Live terminal screws on a transformer need a guard against a hand or a dropped tool from the front. The fitter must see the screws through it and take it off with bare fingers, a few times in its life.

It sits on a terminal block. Datum is the centre of the seat, which is 20.7 mm deep, with its front and rear edges rounded to 1.5 mm. Over the four bays the seat is 41.4 mm long. Beyond that, posts rise beside it, leaving a channel 11 mm wide out to 32.5 mm each side.

Below each channel is a notch, 6.5 mm deep, with a catch on both its side walls. The catches' crests are 5.2 mm from the centreline and 4.5 mm below the seat, and run from 22 to 26.2 mm out. Their undersides slope back at 27 degrees to the pull. Screw heads come up to 2.4 mm below the seat.

There is 10 mm of room above. Flame-retardant, 6,000 a year.

Seeing the screws and springing over catches both point to clear polycarbonate, V0 grade, injection moulded.

The plate is 1.5 mm thick and 41 mm long, with 0.2 mm to the posts at each end. It is 22 mm deep, so its long edges overhang the block by about 0.65 mm a side for finger and thumb. A 10 mm wide tab at each end runs out through the channel to 26 mm.

Two hooks hang under each tab, 6 mm long, 2.5 mm wide and 1.1 mm thick at the root. Their barbs stand 0.4 mm out, and each hook gives 0.3 mm to pass its catch. For a rigid root that is 1.5 x 1.1 x 0.3 / 5.3² = 1.8% strain, acceptable for occasional use but to be tested. The barbs' backs slope like the catches, so a straight pull frees them.

All barbs face outward, where blocks of the cavity reach down beside the tabs to form them. The mould needs no slides.

The part in CadQuery (millimetres):

```python
"""Cover."""

from math import radians, tan
import cadquery as cq

DRAFT = 0.5
SLOPE = tan(radians(DRAFT))
BLOCK_D = 21
POLES, PITCH, BAY_W = 4, 11, 8.4
BAYS_L = (POLES - 1) * PITCH + BAY_W
COVER_T, COVER_PLAY = 1.5, 0.2
COVER_D = BLOCK_D + 1  # its long edges stand out for finger and thumb
TAB_W, TAB_X = 10.2, 26
HOOK_W, HOOK_L, HOOK_ROOT, HOOK_TIP = 2.5, 6, 1.1, 1
BARB, BARB_RAMP, CATCH_DROP = 0.4, 0.8, 4.5

# two hooks under each tab; they spring across the cover, so that its bowing can't lock them
root, y = TAB_W / 2 - CATCH_DROP * SLOPE, TAB_W / 2
hooks = (
    cq.Workplane("YZ")
    .polyline([(root, 0), (root - HOOK_ROOT, 0), (y - HOOK_TIP, -HOOK_L), (y, -HOOK_L),
               (y + BARB, -CATCH_DROP - BARB_RAMP), (y, -CATCH_DROP)])
    .close()
    .extrude(TAB_X, both=True)
    .mirror("XZ", union=True)
)
drafted = (
    cq.Workplane("XZ")
    .polyline([(TAB_X - HOOK_W, 0), (TAB_X, 0), (TAB_X - HOOK_L * SLOPE, -HOOK_L),
               (TAB_X - HOOK_W + HOOK_L * SLOPE, -HOOK_L)])
    .close()
    .extrude(COVER_D / 2, both=True)
    .mirror("YZ", union=True)
)
hooks = hooks.intersect(drafted)

tabs = cq.Workplane("XY").box(2 * TAB_X, 2 * root, COVER_T, centered=(True, True, False))
result = (
    cq.Workplane("XY")
    .box(BAYS_L - 2 * COVER_PLAY, COVER_D, COVER_T, centered=(True, True, False))
    .edges("|Z")
    .fillet(COVER_T / 2)
    .union(tabs)
    .union(hooks)
)

inner = root - HOOK_ROOT / 2
result = (
    result.edges("|X")
    .edges(cq.selectors.BoxSelector((-TAB_X, -inner, -0.1), (TAB_X, inner, 0.1)))
    .fillet(HOOK_ROOT / 2)
)
```
